The lowest member of an outside door sits 12 mm over a stone step, where rain splashes. Heights are from its lower edge.

- It joins two uprights, 56 mm thick and 700 mm apart. Each has two central mortises, 18.2 mm thick and 72 deep, at 25–75 and 105–155 mm, joined by a groove 15 deep.
- A central post stands on its upper edge, 170 mm up, with a tenon 70 wide, 18 thick and 50 long.
- A rubber seal under the door has a barbed foot for a groove 4 wide and 6 deep, 12 mm outside mid-thickness.
- Water running down the outer face must drop off before it reaches that seal.
- Racking of the door puts about 95 N·m on each end joint.
- 120 pieces a year.

Two tenons an end, each 50 mm wide and 70 long, fill the mortises. One tenon over the whole 130 mm would be a single wide glue face with its grain across the upright's, and the mortise would weaken the upright more. The pair still spans 130 mm, so some strain from swelling remains. A haunch 14.5 mm long links them against twist.

Plain shoulders, 25 mm high below the tongue and 15 mm above, cover the mortises and keep splashes out of them.

Underneath run two grooves, 4 x 6 mm. One holds the seal. The other lies 8 mm farther out and breaks the film of water, so that it drips in front of the seal.

The piece is spruce, 170 x 56 mm, sawn and routed. The post's mortise in the upper edge is 52 mm deep with drilled corners.

CAD program (CadQuery, mm):

```python
"""Bottom rail."""

import cadquery as cq

CLEAR_W = 900
OVERLAP = 15
KERF_W = 4
KERF_D = 6
LEAF_T = 56
STILE_W, MUNTIN_W = 115, 100
BOTTOM_RAIL_W = 170
EASE = 2  # rounded edges, which meet as a groove at each joint
DRIP_Y, SWEEP_Y = -20, -12  # kerfs under the leaf: a drip, and the sill seal's seat
TENON_T, GLUE_GAP, END_GAP = 18, 0.1, 2
TENON_L = 70
STUB_L = 50
TWIN_W, TWIN_Z = 50, (25, 105)  # the wide bottom rail has two tenons an end, with a haunch between
HAUNCH_L = 14.5
COVER = 15  # a shoulder beside each tongue keeps water out of its mortise
RELIEF_D, RELIEF_IN = 10, 3  # drilled corners let a square tenon into a routed mortise
EDGE_X = CLEAR_W / 2 + OVERLAP
RAIL_L = 2 * (EDGE_X - STILE_W)
SLOT_W, STUB_W = TENON_T + 2 * GLUE_GAP, MUNTIN_W - 2 * COVER
UP = (True, True, False)


def mortise(length, depth):
    """The room of a mortise along X, down from the rail's upper edge."""
    return (
        cq.Workplane("XY", origin=(0, 0, BOTTOM_RAIL_W))
        .rect(length, SLOT_W)
        .extrude(-depth)
        .rarray(length - 2 * RELIEF_IN, SLOT_W - 2 * RELIEF_IN, 2, 2)
        .circle(RELIEF_D / 2)
        .extrude(-depth)
    )


def tongued(length, width, reach, tongue):
    """A timber with a tongue that reaches beyond each shoulder; its lower edge lies on z = 0."""
    tenon = cq.Workplane("XY", origin=(0, 0, tongue[0])).box(
        length + 2 * reach, TENON_T, tongue[1] - tongue[0], centered=UP
    )
    return (
        cq.Workplane("XY")
        .box(length, LEAF_T, width, centered=UP)
        .edges("|X or |Z")
        .fillet(EASE)
        .union(tenon)
    )


def haunches(low, high):
    """What is cut from the rail's tongue between its twin tenons, at both ends."""
    notch = TENON_L - HAUNCH_L + RELIEF_D
    root = RAIL_L / 2 + HAUNCH_L
    return (
        cq.Workplane("XZ", origin=(0, 0, (low + high) / 2))
        .pushPoints([(s * (root + notch / 2), 0) for s in (-1, 1)])
        .rect(notch, high - low)
        .extrude(TENON_T / 2, both=True)
        .rarray(2 * (root + RELIEF_IN), high - low - 2 * RELIEF_IN, 2, 2)
        .circle(RELIEF_D / 2)
        .extrude(TENON_T / 2, both=True)
    )


kerfs = (
    cq.Workplane("XY")
    .pushPoints([(0, DRIP_Y), (0, SWEEP_Y)])
    .rect(RAIL_L, KERF_W)
    .extrude(KERF_D)
)

result = (
    tongued(RAIL_L, BOTTOM_RAIL_W, TENON_L, (TWIN_Z[0], TWIN_Z[1] + TWIN_W))
    .cut(haunches(TWIN_Z[0] + TWIN_W, TWIN_Z[1]))
    .cut(mortise(STUB_W + 2 * GLUE_GAP, STUB_L + END_GAP))
    .cut(kerfs)
)
```
